The flight electronics ride in a small plastic box on top of a drone, and this is the box's floor. Zero is the centre of the flat cover that it lies on.

Two metal posts, 6.5 mm thick, come up through the cover at y = ±24 and end 3 mm above it. A 12 mm washer is screwed down on each. The box drops over the floor. Inside it measures 168 × 66 mm with 14 mm corners, and it has one M3 clearance hole in the middle of each short end, 7 mm up.

The floor carries an autopilot (56 × 42 mm), a position receiver (30 × 30) and a radio (20 × 40) on foam tape, 52 g together. It must not disturb radio signals. The box comes off often for service. Twenty a year, outdoors.

Radio signals rule out metal, and twenty pieces rule out a mould, so the floor is printed in PA12.

It is a flat plate of 167.4 × 65.4 mm, which leaves 0.3 mm all round inside the box. At 3 mm thick it ends level with the posts. The washers then tighten against metal and keep the floor down without crushing it. The post holes are 7 mm, with half a millimetre of play for printing tolerance.

At each short end a lug, 10 mm wide, 8 mm thick and 11.5 mm high, stands behind the box's screw hole. Its 4 mm hole takes a brass M3 insert, because a thread cut in nylon would wear out with frequent opening. The rest of the top stays flat, so the three units can be taped down side by side between the lugs and clear of the washers.

The model, in FreeCAD:

```python
"""Antenna box floor."""

import FreeCAD as App
import Part
from FreeCAD import Vector

POSTS = [(0, -24), (0, 24)]
POST_SPIGOT = 6.5  # stands through the cover, so that the screw clamps metal
CASE_L = 172
CASE_W = 70
CASE_R = 16
CASE_T = 2
CASE_FLOOR = 3
CASE_SCREW_Z = 7


def block(x, y, z):
    return Part.makeBox(abs(x[1] - x[0]), abs(y[1] - y[0]), abs(z[1] - z[0]),
                        Vector(min(x), min(y), min(z)))


CASE_INSIDE = CASE_L / 2 - CASE_T - 0.3
width = CASE_W - 2 * CASE_T - 0.6

floor = block((-CASE_INSIDE, CASE_INSIDE), (-width / 2, width / 2), (0, CASE_FLOOR))
corners = [e for e in floor.Edges if e.BoundBox.ZLength > CASE_FLOOR / 2]
floor = floor.makeFillet(CASE_R - CASE_T, corners)

blocks = []
holes = []
for s in (-1, 1):
    blocks.append(block((s * CASE_INSIDE, s * (CASE_INSIDE - 8)), (-5, 5), (0, CASE_SCREW_Z + 4.5)))
    holes.append(Part.makeCylinder(4 / 2, 8, Vector(s * CASE_INSIDE, 0, CASE_SCREW_Z), Vector(-s, 0, 0)))
for x, y in POSTS:
    holes.append(Part.makeCylinder((POST_SPIGOT + 0.5) / 2, CASE_FLOOR, Vector(x, y, 0)))

result = floor.multiFuse(blocks).removeSplitter().cut(holes)
Part.show(result)
```
